- The control panel on a transport robot's rear end. Positions: right of the middle seen from behind / above ground, in mm; depth from the robot's middle.
- Fills an opening 144 wide at height 64, 214 at 110, then 225 up to 154. Visible face at depth 331.
- Stop button, M16, head 29 across: −81 / 134.
- Camera lens, 8 mm: 0 / 128. Lit button, M8: 28 / 128.
- Main switch, M20: 84 / 132. Brake release knob, M16, pulled by hand: 68 / 102.
- Below, a pane on a slope from depth 350, height 67 to depth 331, height 85. Through it look a depth camera, 62 wide, and two charging contacts, 18 wide, at ±57.
- Steel bracket behind: face at depth 316, holes at ±48 / 101 and 139.
- Depth camera's ears: depth 320, ±41 / 75.5.
- 500 a year. The front end needs 500 more without switch, knob and contacts, and only one set of tooling is paid for.

One mould must serve both ends, so everything but three functions is common. Inserts form the holes for main switch, release knob and charging contacts, and are changed for the front version. PC-ABS, moulded in colour, stands up to hands and knocks.

The body is a shell with 2.5 mm walls and a rim that reaches back to depth 317, with one degree of draft. It follows the opening with a seam of 0.5 mm at its back edge, which the draft widens to 0.7 at the visible face and 1.1 at the sill's foot. The sloping sill is part of the same shell and gives the pane a flat bed. Behind the pane are a window 68 wide for the depth camera and one of 21 for each contact.

The stop button sits in a recess 34 across and 8 deep, which leaves 2.5 mm round its head. A 2 mm wall carries the recess behind the face.

Four cored bosses reach back to the bracket and take tapping screws, so no fixing shows. Two smaller ones hold the depth camera.

CAD program (build123d, mm):

```python
"""Rear fascia. x is the depth, outward from the robot's middle; y is to the right seen from behind; z is the height above ground."""

import functools
import math
from build123d import *

WIDTH = 380
WALL, SEAM, ROOT_R = 2.5, 0.5, 1
BAND_Z, WAIST_Z, TOP_Z = 25, 110, 154
FASCIA_EDGE_R = 2
NOTCH_Z, NOTCH_LOW, NOTCH_HIGH, NOTCH_R = 64, 72, 107, 8  # the opening's lower part: its floor, its half width below and above, and its corners
FASCIA_X, FASCIA_BACK, FASCIA_HALF = 331, 317, 112
SILL_LOW, SILL_HIGH = (350, 67), (FASCIA_X, 85)  # x and z of the sloping sill's edges
OPENING_HALF = 34
OPENING_Z = (69, 82)
STOP_AT, STOP_RECESS_D, STOP_RECESS = (-81, 134), 34, 8  # y and z
CAMERA_AT, BUTTON_AT, EYE_D, CAMERA_RECESS = (0, 128), (28, 128), 8, (18, 0.6)  # y and z; the camera's recess: width and depth
ROCKER_AT, ROCKER_D, RELEASE_AT = (84, 132), 20, (68, 102)  # main switch and the brakes' hand release, rear end only
PANEL_D = 16  # stop button and hand release, M16 x 1
THIN = 2
NOSE_X = 314
FASCIA_BOSSES = [(y, z) for y in (-48, 48) for z in (101, 139)]
DEPTH_Z, DEPTH_FIX_Y, DEPTH_X = 75.5, 41, 320
CONTACT_Y = 57
CONTACT = (18, 7)
SIGNS = (1, -1)


def polygon(plane, points):
    with BuildSketch(plane) as sketch:
        with BuildLine():
            Polyline(*points, close=True)
        make_face()
    return sketch.sketch


def mirrored(half):
    """A symmetric outline from its right half."""
    return [*half, *[(-u, v) for u, v in reversed(half)]]


def discs(plane, points, d):
    with BuildSketch(plane) as sketch:
        with Locations(*points):
            Circle(d / 2)
    return sketch.sketch


def panels(plane, points, size, radius=0):
    with BuildSketch(plane) as sketch:
        with Locations(*points):
            RectangleRounded(*size, radius) if radius else Rectangle(*size)
    return sketch.sketch


def at(x, y, z, way=(0, 0, 1)):
    """A place whose +Z points along way."""
    return Location(Plane((x, y, z), x_dir=(0, 1, 0) if way[0] else (1, 0, 0), z_dir=way))


FORWARD = (1, 0, 0)
BACKWARD = (-1, 0, 0)
LOW = (Align.CENTER, Align.CENTER, Align.MIN)


def notch_outline(grow=0, top=WAIST_Z + 20):
    """The opening's lower part seen from outside, grown or shrunk all round."""
    slope = (NOTCH_HIGH - NOTCH_LOW) / (WAIST_Z - NOTCH_Z)
    side = grow * math.hypot(1, slope)
    return [(NOTCH_LOW + side + slope * (z - NOTCH_Z), z) for z in (NOTCH_Z - grow, top)]


SILL_RUN, SILL_RISE = SILL_LOW[0] - SILL_HIGH[0], SILL_HIGH[1] - SILL_LOW[1]
SILL_W = math.hypot(SILL_RUN, SILL_RISE)


@functools.cache
def fascia_body(inset=0):
    """The fascia's outer body or, with an inset, the room in it; its rim has a degree of draft."""
    def front_view(x):
        shrink = inset + (x - FASCIA_BACK) * math.tan(math.radians(1))
        shoulder = WAIST_Z + SEAM + shrink
        half = [*notch_outline(-SEAM - shrink, shoulder), (FASCIA_HALF - shrink, shoulder), (FASCIA_HALF - shrink, TOP_Z - shrink)]
        with BuildSketch(Plane.YZ.offset(x)) as view:
            add(polygon(Plane.XY, mirrored(half)))
            if inset:
                fillet(view.vertices().filter_by(lambda v: v.Y > WAIST_Z), 1.5 * ROOT_R)
            fillet(view.vertices().group_by(Axis.Y)[0], NOTCH_R - SEAM - shrink)
        return view.sketch
    back, kink = FASCIA_BACK - 2 * bool(inset), inset * (SILL_W - SILL_RISE) / SILL_RUN
    side_view = [(back, BAND_Z), (SILL_LOW[0] - inset, BAND_Z), (SILL_LOW[0] - inset, SILL_LOW[1] - kink), (FASCIA_X - inset, SILL_HIGH[1] - kink), (FASCIA_X - inset, TOP_Z + 5), (back, TOP_Z + 5)]
    with BuildPart() as body:
        loft([front_view(back), front_view(SILL_LOW[0] + 1)], ruled=True)
        extrude(polygon(Plane.XZ, side_view), WIDTH, both=True, mode=Mode.INTERSECT)
        fillet(body.edges().sort_by_distance((FASCIA_X - inset, 0, SILL_HIGH[1] - kink))[0], ROOT_R + inset)  # the sill's root
        if inset == WALL:  # this round runs right round face and sill
            fillet(body.edges().sort_by_distance((FASCIA_X, 0, TOP_Z))[0], ROOT_R)
        elif not inset:
            fillet(body.edges().sort_by_distance((FASCIA_X, 0, TOP_Z))[0], FASCIA_EDGE_R)
    return body.part


def sill_openings(contacts=False):
    """Behind the sill's pane: for the depth camera and, at the rear, for the charging contacts."""
    openings = [(0, 2 * OPENING_HALF), *[(s * CONTACT_Y, CONTACT[0] + 3) for s in SIGNS if contacts]]
    with BuildPart() as opening:
        for y, width in openings:
            extrude(panels(Plane.YZ.offset(FASCIA_BACK + 5), [(y, sum(OPENING_Z) / 2)], (width, OPENING_Z[1] - OPENING_Z[0]), 2), 35, taper=-1)
    return opening.part


def stop_recess():
    """From the fascia's face inward."""
    with BuildPart() as recess:
        Cone(STOP_RECESS_D / 2, STOP_RECESS_D / 2 - 0.3, STOP_RECESS, align=LOW)
        fillet(recess.edges().sort_by(Axis.Z)[-1], ROOT_R)
    return recess.part


def stop_cup():
    """The wall round the recess, from the fascia's inner face inward, blended at its root."""
    r, skirt = STOP_RECESS_D / 2 + 2, 1.2 * ROOT_R
    with BuildPart() as cup:
        with BuildSketch(Plane.XZ) as section:
            add(polygon(Plane.XY, [(0, -1), (r + skirt, -1), (r + skirt, 0), (r, 0), (r - 0.3, STOP_RECESS), (0, STOP_RECESS)]))
            fillet(section.vertices().filter_by(lambda v: r - 1 < v.X < r + 0.1), ROOT_R)
        revolve(axis=Axis.Z)
    return cup.part


switches = True

face, inner = Plane.YZ.offset(FASCIA_X), FASCIA_X - WALL
with BuildPart() as fascia:
    add(fascia_body())
    add(fascia_body(WALL), mode=Mode.SUBTRACT)
    add(at(inner, *STOP_AT, BACKWARD) * stop_cup() & fascia_body(WALL / 2))
    add(at(FASCIA_X, *STOP_AT, BACKWARD) * stop_recess(), mode=Mode.SUBTRACT)
    extrude(discs(face, [STOP_AT], PANEL_D + 0.2), -STOP_RECESS - WALL, mode=Mode.SUBTRACT)
    extrude(discs(face, [CAMERA_AT, BUTTON_AT], EYE_D + 0.2), -WALL, mode=Mode.SUBTRACT)
    extrude(discs(face, [CAMERA_AT], CAMERA_RECESS[0]), -CAMERA_RECESS[1], taper=30, mode=Mode.SUBTRACT)
    for centre, d in ((ROCKER_AT, ROCKER_D), (RELEASE_AT, PANEL_D)) if switches else ():
        extrude(discs(face, [centre], d + 0.2), -WALL, mode=Mode.SUBTRACT)
    add(sill_openings(switches), mode=Mode.SUBTRACT)
    # bosses for the bracket and for the depth camera
    with Locations(*[at(NOSE_X + THIN, y, z, FORWARD) for y, z in FASCIA_BOSSES]):
        Cone(3, 3.25, inner - NOSE_X - THIN, align=LOW)
        Cone(1.2, 1.08, inner - NOSE_X - THIN, align=LOW, mode=Mode.SUBTRACT)
    with BuildPart(mode=Mode.PRIVATE) as bosses:
        with Locations(*[at(DEPTH_X, s * DEPTH_FIX_Y, DEPTH_Z, FORWARD) for s in SIGNS]):
            Cone(2.1, 2.35, 24, align=LOW)
            Cone(0.95, 0.85, 10, align=LOW, mode=Mode.SUBTRACT)
    add(bosses.part & fascia_body(WALL / 2))

result = fascia.part
```
